Please design the seal under an aluminium block that stands on a painted steel deck. Saline is spilt around the block, and mains wires run below the deck's openings, so nothing may creep in under the block.

The block's underside is 70 x 138 mm. All sizes are from its edges. A groove 5 mm wide and 0.7 mm deep runs all round, with its middle line 4 mm in and a 4 mm radius on that line at the corners. The nearest deck hole begins 6.75 mm in. M4 screws pull the block down until metal meets metal, which sets its height, so the seal must not hold it up. The block is turned over and handled during assembly with the seal in place. We need 1,000 a year.

The block must sit on the deck itself, so the seal has to give way easily. I use closed-cell foam 1 mm thick: in the 0.7 mm groove it is squeezed by 30 percent. Closed cells do not soak up saline.

The ring is 4 mm wide in the 5 mm groove, which leaves 0.5 mm each side for the foam to spread. Its inner edge lies 6 mm from the block's edge, 0.75 mm outside the nearest hole.

It is cut in one piece on a steel-rule die, 66 x 134 mm outside, so there is no butt joint to leak. Adhesive on one face holds it in the groove while the block is handled.

CAD program (FreeCAD, mm):

```python
"""Gasket."""

import math

import FreeCAD as App
import Part
from FreeCAD import Vector

HOLDER_L = 70
HOLDER_W = 138
SEAL_IN = 4
SEAL_R = 4
GASKET = (4, 1)
Z = Vector(0, 0, 1)


def seal_outline(grow=0):
    """The gasket's middle line under the block, or a line that far outside it. The origin is the middle of one of the block's 138 mm edges."""
    x0 = SEAL_IN - grow
    x1 = HOLDER_L - x0
    y1 = HOLDER_W / 2 - SEAL_IN + grow
    y0 = -y1
    r = SEAL_R + grow
    m = r * (1 - math.sqrt(0.5))
    return Part.Wire([
        Part.LineSegment(Vector(x0 + r, y0, 0), Vector(x1 - r, y0, 0)).toShape(),
        Part.Arc(Vector(x1 - r, y0, 0), Vector(x1 - m, y0 + m, 0), Vector(x1, y0 + r, 0)).toShape(),
        Part.LineSegment(Vector(x1, y0 + r, 0), Vector(x1, y1 - r, 0)).toShape(),
        Part.Arc(Vector(x1, y1 - r, 0), Vector(x1 - m, y1 - m, 0), Vector(x1 - r, y1, 0)).toShape(),
        Part.LineSegment(Vector(x1 - r, y1, 0), Vector(x0 + r, y1, 0)).toShape(),
        Part.Arc(Vector(x0 + r, y1, 0), Vector(x0 + m, y1 - m, 0), Vector(x0, y1 - r, 0)).toShape(),
        Part.LineSegment(Vector(x0, y1 - r, 0), Vector(x0, y0 + r, 0)).toShape(),
        Part.Arc(Vector(x0, y0 + r, 0), Vector(x0 + m, y0 + m, 0), Vector(x0 + r, y0, 0)).toShape(),
    ])


def seal_band(width):
    outer = Part.Face(seal_outline(width / 2))
    inner = Part.Face(seal_outline(-width / 2))
    return outer.cut(inner).Faces[0]


gasket = seal_band(GASKET[0]).extrude(Z * GASKET[1])

result = gasket
Part.show(result)
```
